The body of a pocket lighter holds 3 ml of petrol in cotton at up to 20 kPa and carries every other piece; 300 are needed a year. In mm from rear face, mid-thickness and bottom (x, y, z), it takes a lid above z 24.8, ahead of x 27.2 (21.2 beyond y 1.85); the lid's 3-thick arm at y 3.1, on a Ø1.2 pin at x 13.8, z 34.4, over a Ø2.96 × 8 plunger with a 6.5 × 3 head, on a Ø2.8 spring 10.5 long; a Ø8.6 × 9.9 roller on a Ø3 × 6.8 bush, its head Ø4.4 × 1.2, at (30.3, −2.8, 14.3); a wick tube, spigot Ø2.9 × 2, at (31, 3.5, 24.4); a flint nose, spigot Ø3.9 × 2.5, at (26.8, −2.8, 29.6), with an M3 screw behind; a 30° dovetailed rear door, 11 × 9.4, with a Ø3 detent at y 0, z 33.2; and a base 32.1 × 11.1 × 1.2. The thumb presses the roller with 40 N, and the pin carries 220 N.

One solid piece keeps all these axes true to each other, so the body is milled from nickel silver bar; at 300 a year a casting die would not pay. It is silver plated after soldering.

The tank is cut from below in stepped pockets that pass round the bores. Its corners have a 3.2 mm radius for a stiff cutter. The base's rebate has 1.6 mm corners, which leaves four small ledges for the base to lie on. Outer walls are 0.9 mm, or 0.7 mm at the reeds' roots, and see about 7.5 MPa at 20 kPa.

The arm's slot is 3.1 mm wide, 0.05 mm clear on each side. Behind a step at x 17.4 it deepens into a well for the plunger's head, and that step stops the raised arm. The well's upper corners are broached square for the arm's heel. The plunger's bore is blind and ends 0.95 mm above the low pocket, so petrol cannot reach it. Its end must be cut flat, as drawn: a 118° drill point would go 0.9 mm deeper and leave only 0.05 mm.

The model, in FreeCAD:

```python
"""Body."""

import math

import FreeCAD as App
import Part
from FreeCAD import Vector

LENGTH, THICK, HEIGHT = 34, 13, 36
REED, REED_DEPTH, CORNER_RISE, EDGE_R = 1.25, 0.2, 0.75, 0.6
SIDE_GROOVES = [LENGTH / 2 + REED * (k - 12.5) for k in range(26)]
END_GROOVES = [REED * (k - 4) for k in range(9)]
NEAR_STEP, FAR_STEP, DECK_Z, LEDGE_Z = 26.8, 20.8, 24.4, 14.3
STEP_R = 1.6  # inside corner of the step
SOLDER_GAP = 0.05
PIVOT_X = 13.8
PIVOT_Z = 34.4
PIN_D = 1.2
ARM_Y = 3.1
ARM_THICK = 3
SWING = math.radians(91)
HEEL_LEVER = 2.5
HEEL_DROP = 2.9
HEEL_R = 0.7
HEEL_UP = Vector(
    -HEEL_LEVER * math.cos(SWING) + HEEL_DROP * math.sin(SWING),
    0,
    -HEEL_LEVER * math.sin(SWING) - HEEL_DROP * math.cos(SWING),
)  # centre of the heel's round nose, from the pivot, with the arm up
SLOT_X, SLOT_WIDTH = 10.4, ARM_THICK + 0.1  # the shut arm stays clear of the slot's end and floor, so that the lid's snuffer, landing on the wick tube, is its only stop
SLOT_Y = ARM_Y - SLOT_WIDTH / 2
STOP_X, SLOT_FLOOR = PIVOT_X + HEEL_UP.x + HEEL_R, 32.35  # the spring holds the raised arm's heel against this step in the slot
WELL_FLOOR, WELL_R, BROACH_Z = 28.6, 0.8, 30.4  # behind the step the slot is deeper; its corners are square as far down as the heel goes
PLUNGER_X = (SLOT_X + STOP_X) / 2
PLUNGER_BORE = 3
PLUNGER_LENGTH = 8
ARM_SPRING = dict(wire=0.55, outer=2.8, active_coils=12, free_length=12.6, fitted_length=10.5)  # 14 N open, 17 N shut, 23 N on the way
PLUNGER_Z = PIVOT_Z + HEEL_UP.z - HEEL_R - PLUNGER_LENGTH
SPRING_FLOOR = PLUNGER_Z - ARM_SPRING["fitted_length"]
AXLE_X, AXLE_Y = 30.3, -2.8
ROLLER_D = 8.6
ROLLER_HEIGHT = 9.9
RECESS_D, RECESS_HEIGHT, RECESS_Y = ROLLER_D + 0.4, ROLLER_HEIGHT + 0.5, 0.8
BUSH_D, BUSH_LENGTH, BUSH_HEAD, BUSH_HEAD_HEIGHT = 3, 6.8, 4.4, 1.2  # tapped blind, then soldered into the ledge
FLINT_Z = 29.6
FLINT_BORE = 2.6
NOSE_SEAT, NOSE_SPIGOT = 4, 2.5
PLUG_D = 3
PLUG_TAP = 5.5
PLUG_HEAD_HEIGHT = 1.3
PLUG_SEAT = 3.9
DOOR_THICK = 1.3
DOOR_WIDTH = 11.1
DOOR_HEIGHT, DOOR_R, DOVETAIL = 9.5, 3.1, 30
PLUG_X = DOOR_THICK + 0.1 + PLUG_HEAD_HEIGHT
DETENT_DROP = 2.8
DETENT_D = 3
DETENT_COLLAR_HEIGHT = 0.6
DETENT_SEAT = 3.7
DETENT_HOLE = 5.5
WICK_X = 31
WICK_Y = 3.5
TUBE_SEAT = 3
TUBE_SPIGOT = 2
WICK_PASSAGE = 2.6
WALL, TANK_R, BASE_THICK, BASE_R = 0.9, 3.2, 1.2, 1.6
TANK_Y, LOW_ROOF = THICK / 2 - WALL, 11.8
TANK = [  # rear, front, near side, far side and roof of each pocket; they pass round the ledge, the deck and the bores
    (WALL, LENGTH - WALL, -TANK_Y, TANK_Y, LOW_ROOF),
    (16.3, 25, -TANK_Y, TANK_Y, 23.5),
    (WALL, 11.7, -TANK_Y, TANK_Y, 25.6),
    (WALL, 25, -TANK_Y, 0.85, 25.6),
    (2.1, 25, -TANK_Y, 0.85, 26.8),
    (2.1, 9.7, -0.85, TANK_Y, 28),
]
X, Y, Z = Vector(1, 0, 0), Vector(0, 1, 0), Vector(0, 0, 1)


def is_upright(edge):
    return abs(edge.tangentAt(edge.FirstParameter).z) > 0.5


def rounded_box(length, width, height, corner, radius):
    """Box with its upright edges rounded."""
    box = Part.makeBox(length, width, height, corner)
    return box.makeFillet(radius, [edge for edge in box.Edges if is_upright(edge)])


def prism(points, z, height):
    corners = [Vector(x, y, z) for x, y in points]
    return Part.Face(Part.makePolygon(corners + corners[:1])).extrude(Z * height)


def bulge(start, end, rise, normal):
    """Arc from start to end that rises to the left, seen against the normal."""
    left = normal.cross(end - start).normalize()
    return Part.Arc(start, (start + end) * 0.5 + left * rise, end).toShape()


def counterbore(mouth, direction, diameter, seat, seat_depth, depth):
    """Cutter for a stepped hole; depth is measured from the mouth."""
    hole = Part.makeCylinder(diameter / 2, depth, mouth, direction)
    return hole.fuse(Part.makeCylinder(seat / 2, seat_depth, mouth, direction))


def reeded_case():
    """The shut case as one block; body, door, arm and hood are cut from it, so that their reeds line up."""
    side, end = THICK / 2 - REED_DEPTH, LENGTH - REED_DEPTH
    faces = [[Vector(x, side, 0) for x in SIDE_GROOVES], [Vector(end, y, 0) for y in END_GROOVES[::-1]],
             [Vector(x, -side, 0) for x in SIDE_GROOVES[::-1]], [Vector(REED_DEPTH, y, 0) for y in END_GROOVES]]
    top = [Vector(x, -THICK, HEIGHT - REED_DEPTH) for x in (SIDE_GROOVES[0] - REED, *SIDE_GROOVES, SIDE_GROOVES[-1] + REED)]
    envelope = rounded_box(LENGTH + 0.04, THICK + 0.04, HEIGHT + 0.04, Vector(-0.02, -THICK / 2 - 0.02, -0.02), 0.8)
    envelope = envelope.makeFillet(EDGE_R, [edge for edge in envelope.Edges if not is_upright(edge)])

    outline = []
    for grooves, following in zip(faces, faces[1:] + faces[:1]):
        for start, groove in zip(grooves, grooves[1:]):
            outline.append(bulge(start, groove, REED_DEPTH, Z))
        outline.append(bulge(grooves[-1], following[0], CORNER_RISE, Z))
    case = Part.Face(Part.Wire(outline)).extrude(Z * (HEIGHT + 1))

    above = [bulge(start, groove, REED_DEPTH, -Y) for start, groove in zip(top, top[1:])]
    above += Part.makePolygon([
        top[-1],
        Vector(LENGTH + 1, -THICK, top[-1].z),
        Vector(LENGTH + 1, -THICK, HEIGHT + 2),
        Vector(-1, -THICK, HEIGHT + 2),
        Vector(-1, -THICK, top[0].z),
        top[0],
    ]).Edges
    above = Part.Face(Part.Wire(above)).extrude(Y * (2 * THICK))
    return case.cut(above).common(envelope)


def door_outline(x, width, height, radius):
    """Rounded rectangle across the case, centred on its top."""
    arcs = []
    for k, (y, z) in enumerate([(1, 1), (-1, 1), (-1, -1), (1, -1)]):
        centre = Vector(x, y * (width / 2 - radius), HEIGHT + z * (height / 2 - radius))
        angles = [math.radians(90 * k + turn) for turn in (0, 45, 90)]
        arcs.append([centre + Vector(0, radius * math.cos(a), radius * math.sin(a)) for a in angles])
    edges = []
    for arc, following in zip(arcs, arcs[1:] + arcs[:1]):
        edges.append(Part.Arc(*arc).toShape())
        edges.append(Part.LineSegment(arc[-1], following[0]).toShape())
    return Part.Wire(edges)


def dovetail(play):
    """The door's way in the rear face, less play all round; it is open at the top."""
    width, height, radius = DOOR_WIDTH - 3 * play, 2 * DOOR_HEIGHT - 3 * play, DOOR_R - 1.5 * play
    depth = DOOR_THICK + 0.2
    inset = depth * math.tan(math.radians(DOVETAIL))
    inner = door_outline(DOOR_THICK - play, width, height, radius)
    outer = door_outline(DOOR_THICK - play - depth, width - 2 * inset, height - 2 * inset, radius - inset)
    return Part.makeLoft([inner, outer], True, True)


def tank_room():
    pockets = [
        rounded_box(front - rear, far - near, roof, Vector(rear, near, 0), TANK_R)
        for rear, front, near, far, roof in TANK
    ]
    room = pockets[0]
    for pocket in pockets[1:]:
        room = room.fuse(pocket).removeSplitter()
    return room


body = reeded_case()

# L-shaped step for the hood
step = prism(
    [(NEAR_STEP, -THICK), (2 * LENGTH, -THICK), (2 * LENGTH, THICK), (FAR_STEP, THICK), (FAR_STEP, SLOT_Y), (NEAR_STEP, SLOT_Y)],
    DECK_Z,
    HEIGHT,
)
inside_corner = Vector(FAR_STEP, SLOT_Y, DECK_Z + HEIGHT / 2)
step = step.makeFillet(STEP_R, [min(step.Edges, key=lambda edge: edge.CenterOfMass.distanceToPoint(inside_corner))])
body = body.cut(step)

# Recess for the roller
recess = prism(
    [(NEAR_STEP, -THICK), (2 * LENGTH, -THICK), (2 * LENGTH, RECESS_Y), (AXLE_X, RECESS_Y), (NEAR_STEP, AXLE_Y)],
    LEDGE_Z,
    RECESS_HEIGHT,
).fuse(Part.makeCylinder(RECESS_D / 2, RECESS_HEIGHT, Vector(AXLE_X, AXLE_Y, LEDGE_Z)))
body = body.cut(recess)

# Slot and pivot for the arm
slot = Part.makeBox(LENGTH, SLOT_WIDTH, HEIGHT, Vector(SLOT_X, SLOT_Y, SLOT_FLOOR))
broach = Part.makeBox(STOP_X - SLOT_X, SLOT_WIDTH, HEIGHT, Vector(SLOT_X, SLOT_Y, BROACH_Z))
well = rounded_box(STOP_X - SLOT_X, SLOT_WIDTH, BROACH_Z - WELL_FLOOR, Vector(SLOT_X, SLOT_Y, WELL_FLOOR), WELL_R)
pivot = Part.makeCylinder(PIN_D / 2, 2 * THICK, Vector(PIVOT_X, -THICK, PIVOT_Z), Y)
body = body.cut(slot).cut(broach).cut(well).cut(pivot)

# Bores for the plunger, the axle's bush, the wick, the flint and the door's detent
bores = [
    Part.makeCylinder(PLUNGER_BORE / 2, HEIGHT, Vector(PLUNGER_X, ARM_Y, SPRING_FLOOR)),
    counterbore(Vector(AXLE_X, AXLE_Y, LEDGE_Z), -Z, BUSH_D + 2 * SOLDER_GAP, BUSH_HEAD + 2 * SOLDER_GAP, BUSH_HEAD_HEIGHT, BUSH_LENGTH),
    counterbore(Vector(WICK_X, WICK_Y, DECK_Z), -Z, WICK_PASSAGE, TUBE_SEAT, TUBE_SPIGOT + 0.1, DECK_Z - LOW_ROOF + 1),
    counterbore(Vector(NEAR_STEP, AXLE_Y, FLINT_Z), -X, FLINT_BORE, NOSE_SEAT, NOSE_SPIGOT + SOLDER_GAP, LENGTH),
    counterbore(Vector(DOOR_THICK, AXLE_Y, FLINT_Z), X, PLUG_D, PLUG_SEAT, PLUG_X - DOOR_THICK, PLUG_X - DOOR_THICK + PLUG_TAP),
    counterbore(Vector(DOOR_THICK, 0, HEIGHT - DETENT_DROP), X, DETENT_D, DETENT_SEAT, DETENT_COLLAR_HEIGHT, DETENT_HOLE),
]
for bore in bores:
    body = body.cut(bore)
body = body.cut(dovetail(0))

# Tank; the base lies on its four round corners
base = rounded_box(LENGTH - 2 * WALL, 2 * TANK_Y, BASE_THICK, Vector(WALL, -TANK_Y, 0), BASE_R)
body = body.cut(tank_room()).cut(base)

result = body.removeSplitter()
Part.show(result)
```
